- Leads rainwater from a gutter under a hatch into a hose.
- The gutter's floor is 2 mm mild steel with an 8 mm hole. Datum: its underside.
- The hose has a 10 mm bore, is pushed on by hand from below and held by a clip. It leads straight down at first.
- Room below the floor: 40 mm, before the hose must bend.
- Water: up to 0.3 litres a minute in heavy rain, with bits of grass.
- The gutter is powder coated after all its parts are on.
- 600 a year.

The flow is small. An 8 mm bore running full would carry 0.3 litres a minute at 0.1 m/s. So small a flow spills in over the hole's rim, 25 mm round, and needs 2 to 3 mm of water there. What matters is that grass finds no ledge. So I keep the bore at 8 mm, the same as the hole, and the passage runs straight through.

With the hose at 10 mm, that leaves plain tube of 10 × 1 mm. I take S235, because it welds to the gutter's underside and is coated with it. A 1 mm wall is thin beside the 2 mm floor, so the weld is aimed at the floor.

The length is 20 mm: two diameters, enough for the hose and its clip below the weld, and half the room there is. The part is only sawn to length and deburred. A turned barb would add a machining step, and the clip holds without it, as there is no pressure.

The part in CadQuery (millimetres):

```python
"""Drain spout. z = 0 is the end welded to the floor's underside, and z points down."""

import cadquery as cq

SPOUT_D = 10
SPOUT_L = 20

bore = SPOUT_D - 2

result = cq.Workplane("XY").circle(SPOUT_D / 2).circle(bore / 2).extrude(SPOUT_L)
```
